On this guitar's headstock, a hexagon key reaches the neck's adjusting rod through an open pocket. Please design the lid. It comes off once or twice a year, with a small screwdriver, and is in full view.

Datum: the headstock's flat maple face, with x = 0 at the back of the string nut and y = 0 on the centreline. The opening starts at the nut, about 6 mm wide, and widens to 10 mm between x = 8 and x = 30.5. Sound wood surrounds it. The nearest tuner washers are 14 mm across, centred at x = 55, y = ±21. Strings pass 5 mm or more above the face, and the face is 42 mm wide at the nut. There is no load beyond handling, in ordinary rooms. Yearly need: 20,000.

This is a flat lid with no load, so I rout it from 1.5 mm black PVC sheet, which needs no mould and no painting. It runs from x = 0.5, just clear of the nut, to x = 41.5, and is 25 mm wide. From x = 14 two arcs bring it to a rounded point, well short of the tuner washers.

Three screws hold it: two at x = 7, y = ±8.5, and one at x = 35 on the centreline. All three stand in wood outside the opening, the last 4.5 mm beyond its end. The holes are 2.2 mm, countersunk to 4 mm so that the heads lie flush. The countersink is 0.9 mm deep and leaves a 0.6 mm land under the head. A 0.7 mm bevel takes the sharp edge off the top, and the whole lid stays far below the strings.

CAD program (FreeCAD, mm):

```python
"""Rod cover."""

import math

import FreeCAD as App
import Part
from FreeCAD import Vector

COVER_L, COVER_W, COVER_T, COVER_BEVEL, COVER_SCREWS = 42, 25, 1.5, 0.7, [(7, 8.5), (7, -8.5), (35, 0)]
COVER_SINK = (2.2, 4)

# The side arcs leave the straight sides tangentially and meet at the tip
arc_x = COVER_L / 3
arc_r = ((COVER_L - arc_x) ** 2 + (COVER_W / 2) ** 2) / COVER_W
half_sweep = math.atan2(COVER_W / 2, COVER_L - arc_x)
mid_x = arc_x + arc_r * math.sin(half_sweep)
mid_y = COVER_W / 2 - arc_r * (1 - math.cos(half_sweep))

back_left = Vector(0.5, COVER_W / 2, 0)
front_left = Vector(0.5, -COVER_W / 2, 0)
front_arc = Vector(arc_x, -COVER_W / 2, 0)
tip = Vector(COVER_L, 0, 0)
back_arc = Vector(arc_x, COVER_W / 2, 0)

outline = Part.Wire([
    Part.LineSegment(back_left, front_left).toShape(),
    Part.LineSegment(front_left, front_arc).toShape(),
    Part.Arc(front_arc, Vector(mid_x, -mid_y, 0), tip).toShape(),
    Part.Arc(tip, Vector(mid_x, mid_y, 0), back_arc).toShape(),
    Part.LineSegment(back_arc, back_left).toShape(),
])
cover = Part.Face(outline).extrude(Vector(0, 0, COVER_T))

# Upright edges at the two left corners and the tip
corners = [
    e for e in cover.Edges
    if abs(e.CenterOfMass.z - COVER_T / 2) < 1e-3
    and (e.CenterOfMass.x < 1 or e.CenterOfMass.x > COVER_L - 1)
]
cover = cover.makeFillet(1.5, corners)

top_edges = [e for e in cover.Edges if e.CenterOfMass.z > COVER_T - 1e-3]
cover = cover.makeChamfer(COVER_BEVEL, top_edges)

# Countersunk screw holes, 90 degrees
sink_r = COVER_SINK[1] / 2
for x, y in COVER_SCREWS:
    hole = Part.makeCylinder(COVER_SINK[0] / 2, COVER_T + 2, Vector(x, y, -1))
    sink = Part.makeCone(0, sink_r, sink_r, Vector(x, y, COVER_T - sink_r))
    cover = cover.cut(hole).cut(sink)

result = cover
Part.show(result)
```
